A clear enclosure of 18 kg stands on the table of an exhibit, and four small brackets hold it down, two along the front and two along the back. That makes 20 a year.

Measure from the corner where the enclosure's bottom rail meets the table. The rail is a 25 mm square slotted profile; the middle of its slot is 12.5 mm above the table and takes M4 nuts. A 4.2 mm tapping screw goes down through the table into the frame, 12.5 mm from the rail's face.

The worst case is a visitor who pushes with 300 N at the top, 542 mm up. The two brackets on the near side then share 270 N of lift, leaving out the enclosure's own weight. The brackets are in plain view. They also earth the enclosure to the frame, by bare metal under their screw heads and nuts.

Both fixings lie 12.5 mm from the same corner, so a stock equal angle does the job with one hole in the middle of each leg. I use 25 x 25 x 3 mm, which ends level with the top of the rail.

Each bracket sees 135 N of lift. From the table screw to the root of the upright leg is 9.5 mm, so the bending moment is 1.3 N m. Over a piece 25 mm wide and 3 mm thick that is 34 MPa, far below what 6063-T6 bears.

The piece is sawn from the bar and drilled 4.5 mm in both legs. That clears the M4 and the 4.2 mm screw alike and gives a little play for setting the enclosure square. Tumbling takes off the sharp edges, and it is anodised to match the profile. The anodic film insulates, so it is then ground off round both holes, 10 mm across, on the faces where the screw heads bear. Without that the enclosure has no sure earth.

The model, in FreeCAD:

```python
"""Guard bracket."""

import FreeCAD as App
import Part
from FreeCAD import Vector

RIGHT = Vector(1, 0, 0)
BACK = Vector(0, 1, 0)
CLEAR = {2.5: 2.9, 3: 3.4, 4: 4.5, 5: 5.5, 6: 6.6, 8: 9, 10: 11}
PROFILE = 25
BRACKET = 25
BRACKET_T = 3
BRACKET_W = 25
BRACKET_HOLE = PROFILE / 2


def block(x, y, z):
    """A box between the limits x, y and z."""
    return Part.makeBox(x[1] - x[0], y[1] - y[0], z[1] - z[0], Vector(x[0], y[0], z[0]))


def drill(shape, places, d, depth):
    return shape.cut([Part.makeCylinder(d / 2, depth, point, -up) for point, up in places])


def angle_bar(leg, t, length):
    """Stock angle: the upright leg lies on x = 0, the flat one on y = 0."""
    flat = block((0, leg), (0, t), (-length / 2, length / 2))
    upright = block((0, t), (0, leg), (-length / 2, length / 2))
    return flat.fuse(upright).removeSplitter()


bracket = angle_bar(BRACKET, BRACKET_T, BRACKET_W)
bracket = drill(
    bracket,
    [(Vector(BRACKET_HOLE, BRACKET_T, 0), BACK), (Vector(BRACKET_T, BRACKET_HOLE, 0), RIGHT)],
    CLEAR[4],
    BRACKET_T,
)

result = bracket
Part.show(result)
```
